At the end of its opening stroke, the piston of an air cylinder must land softly on the cylinder's cap. Please design the buffer between them. It rides on top of the piston.

The piston offers a round recess, 100.5 mm across and 2 mm deep. In its middle is a well of 52 mm for the stem's nut, which must stay free. With the piston down, the flat steel cap is 141 mm above the recess's floor. The buffer has to meet it after 135 mm of travel. The piston's top face and the stem's end both lie 2 mm above the recess's floor, and neither may strike the cap.

Air at 6 bar then holds the piston up with 11.6 kN, possibly for long periods. A stroke takes up to 3 s, and the valve is built for 80,000 cycles. The cylinder is greased and may reach 70 °C. One goes into each of 120 valves a year.

A flat ring is enough here, because piston and cap are both flat. I cut it from polyurethane sheet, which yields on impact and stands up to grease. At 120 a year this saves a mould.

The thickness follows from the stroke: 141 - 135 = 6 mm. Of this, 2 mm sits in the recess and 4 mm stands proud. The piston's top and the stem's end are thus 4 mm from the cap at first touch, and the ring can give way without metal meeting metal.

The outside is 100 mm, which leaves 0.25 mm all round in the recess. The bore is 60 mm, so its edge stays 4 mm back from the nut's well and the squeezed rubber has room to bulge. The ring's face is 5,030 mm², and the held piston loads it with 11,640 / 5,030 = 2.3 MPa. It is glued in, since the recess alone would not keep it there. How much it settles at 70 °C has to be tested.

The model, in OpenSCAD:

```openscad
// Bumper.

$fn = 96;

BUMPER_D = 100;
BUMPER_BORE = 60;
BUMPER_T = 6;

eps = 0.01;

// A ring from z upward.
module ring(outside, bore, z, height) {
    translate([0, 0, z])
        difference() {
            cylinder(d = outside, h = height);
            translate([0, 0, -eps])
                cylinder(d = bore, h = height + 2 * eps);
        }
}

ring(BUMPER_D, BUMPER_BORE, 0, BUMPER_T);
```
